On the side of a drone's camera gimbal is a round pod with the tilt motor in it. The motor's driver board sits on the pod's outer end and needs a cap that also holds it down.

Datum: the pod's end face, on the tilt axis. The pod is 35 mm across. Its last 1 mm is a 33 mm pilot. The board is 32 mm across and 1.2 thick, stands on 2 mm spacers, and has sockets 5 mm tall, which keep within 14.5 mm of the axis. M2 threads lie 12.5 mm above and below the axis, reached through the spacers.

The board is varnished, so some damp is allowed, but rain must be shed and condensate must run out at the bottom. No opening may let in a 1 mm wire. The pod rolls up to 41° either way. One per drone, 150 a year.

Everything here is round about one axis, so the cap is turned from 6061 and then drilled. It is 35 mm across like the pod and reaches 12.5 mm out. The inside is 10.5 mm deep, and the sockets end at 8.2.

A step inside presses on the outer 1 mm of the board, 3.2 mm from the pod's face. The rim reaches 0.6 mm over the pilot and stops 0.4 short of the shoulder, so the two M2 screws clamp the board and not the rim. The lap centres the cap and sheds rain without a seal.

The screws are countersunk in the 2 mm end wall and leave the outside smooth.

A 0.8 mm drain goes through the lowest point of the wall, just outside the board, where water collects. It is too small for a 1 mm wire. But left bare it could fail to drain: surface tension holds up to 4 x 0.073 N/m / 0.8 mm = 365 Pa over such a hole, or 37 mm of water, and the inside is only 30 mm high. So a wick goes through it, an unwaxed 0.5 mm braided polyester cord that hangs 20 mm out and ends in a 2 mm knot. The knot holds back at most 4 x 0.073 N/m / 2 mm = 146 Pa, or 15 mm of water, and hangs lower than that, so the last of the water drips off too; a plain cut end could hold 60 mm. The camera turns 25 mm from the drain, out of the cord's reach.

Inside, the cord lies 5 mm along the bottom of the wall, and a spot of epoxy holds its end. The lower screw passes 1.5 mm from the wall, which is too close for a knot.

The model, in build123d:

```python
"""Pod cap. z runs outward along the tilt axis from the pod's end face, and +x is up."""

import math
from build123d import *

CLEAR = {2: 2.4, 2.5: 2.9, 3: 3.4, 4: 4.5}
SINK = {2: 4.5, 2.5: 5.6, 3: 6.72}
GIMBAL_MOTOR = dict(d=30, foot=30, base=5, high=17, circle=22, m=2, deep=3.5, shaft=8, bore=6, stud=2.5, bearing=(12, 3.5), seat=[(6 * math.sqrt(0.5) * u, 6 * math.sqrt(0.5) * v) for u in (1, -1) for v in (1, -1)], rim=2.2)
MOTOR_L = GIMBAL_MOTOR["high"]
CAMERA_HALF = 43
POD_D = 35
POD_FLOOR = 4
POD_END = -76.5
POD_SCREW = 12.5
POD_SEAT = -CAMERA_HALF - MOTOR_L - POD_FLOOR
POD_BOARD, POD_PILOT, POD_SPACER, POD_DRAIN = (32, 1.2), 33, 2, (0.8, 4.5)


def paired(spots):
    """Each place and its twin on the other side."""
    return [(side * x, y) for x, y in spots for side in (1, -1)]


def across_x(x=0):
    """Sketch plane with y and z as its axes."""
    return Plane.YZ.offset(x)


def outline(points, radius=0):
    """A polygon with rounded corners; a point may carry its own radius."""
    with BuildSketch() as shape:
        with BuildLine():
            Polyline(*[p[:2] for p in points], close=True)
        make_face()
        for p in points:
            if r := p[2] if len(p) > 2 else radius:
                fillet(shape.vertices().sort_by_distance((*p[:2], 0))[0], r)
    face = shape.sketch.face()
    return face if face.normal_at().Z > 0 else -face


def turned(profile):
    """A solid of revolution about z from (radius, z) corners."""
    with BuildPart() as part:
        with BuildSketch(Plane.XZ):
            add(outline(profile))
        revolve(axis=Axis.Z)
    return part.part


def drilled(plane, spots, d, depth, sink=0):
    """Holes into a plane that looks out of the piece, with a countersink if its diameter is given."""
    mouth = [(sink / 2, 0), (d / 2, (d - sink) / 2)] if sink else [(d / 2, 0)]
    tool = turned([(0, 0), *mouth, (d / 2, -depth), (0, -depth)])
    return [plane.location * Pos(u, v) * tool for u, v in spots]


def facing(z, way=1):
    """A level plane that looks up or down, with x kept; looking down, its second axis is -y."""
    return Plane((0, 0, z), x_dir=(1, 0, 0), z_dir=(0, 0, way))


def pod_screws():
    return paired([(POD_SCREW, 0)])


def pod_profile():
    long, r, seat = POD_SEAT - POD_END, POD_D / 2, POD_SPACER + POD_BOARD[1]
    return [(0, long), (r - 1, long), (r, long - 1), (r, -0.6), (POD_PILOT / 2 + 0.1, -0.6), (POD_PILOT / 2 + 0.1, seat), (POD_BOARD[0] / 2 - 1, seat), (POD_BOARD[0] / 2 - 1, long - 2), (0, long - 2)]


with BuildPart() as cap:
    add(turned(pod_profile()))
    add(drilled(facing(POD_SEAT - POD_END), pod_screws(), CLEAR[2], 3, SINK[2]), mode=Mode.SUBTRACT)
    add(drilled(across_x(-POD_D / 2 + 4), [(0, POD_DRAIN[1])], POD_DRAIN[0], 4), mode=Mode.SUBTRACT)  # drain in its underside, for a wick of 0.5 mm cord

result = cap.part
```
